Crews trim a small underwater vehicle in a tank by adding or removing equal weights under its two skids. Each weight should be worth about 1 N in fresh water, so that a few of them cover the step from fresh to sea water.

- It lies against the flat underside of a skid 42 mm wide and is held at a threaded M4 seat, 20 mm from the skid's nearer edge.
- Neighbouring seats are as close as 37 mm, and both may be in use.
- The ground is 27 mm below the skid when the vehicle stands; nothing may touch it.
- It is changed with one hex key, by wet hands, and lives in salt water without a coating that can chip.
- 240 a year are fitted.

A round disc needs no alignment and can be sawn straight from bar. I use 34.925 mm (1 3/8 inch) bar in 316, which leaves 2 mm between neighbours at 37 mm and stays within the skid's edge.

Cut 16 mm long, the disc has a volume of 15.0 cm³ and weighs 120 g. In water that is (120 − 15) × 9.81 / 1,000 = 1.03 N. It stands 11 mm clear of the ground.

Lead would be smaller, but it dents and needs a coating; there is room for steel. One 4.5 mm hole with a 90° countersink takes an M4 screw, whose head lies flush so that it can't snag. Tumbling takes off the saw's burrs, and passivating cleans the surface for the sea.

CAD program (build123d, mm):

```python
"""Trim weight. Worth 1 N in water. z = 0 lies on the skid's underside, and z points down to the ground"""

from build123d import *

CLEAR = {2: 2.4, 2.5: 2.9, 3: 3.4, 4: 4.5, 5: 5.5}  # clearance holes
WEIGHT_D = 34.925
WEIGHT_T = 16
DISC_COUNTERSINK = 9
ON_BASE = (Align.CENTER, Align.CENTER, Align.MIN)


def boss(d, z0, z1, mode=Mode.ADD):
    with Locations((0, 0, z0)):
        Cylinder(d / 2, z1 - z0, align=ON_BASE, mode=mode)


with BuildPart() as weight:
    boss(WEIGHT_D, 0, WEIGHT_T)
    with Locations((0, 0, WEIGHT_T)):
        CounterSinkHole(CLEAR[4] / 2, DISC_COUNTERSINK / 2, counter_sink_angle=90)

result = weight.part
```
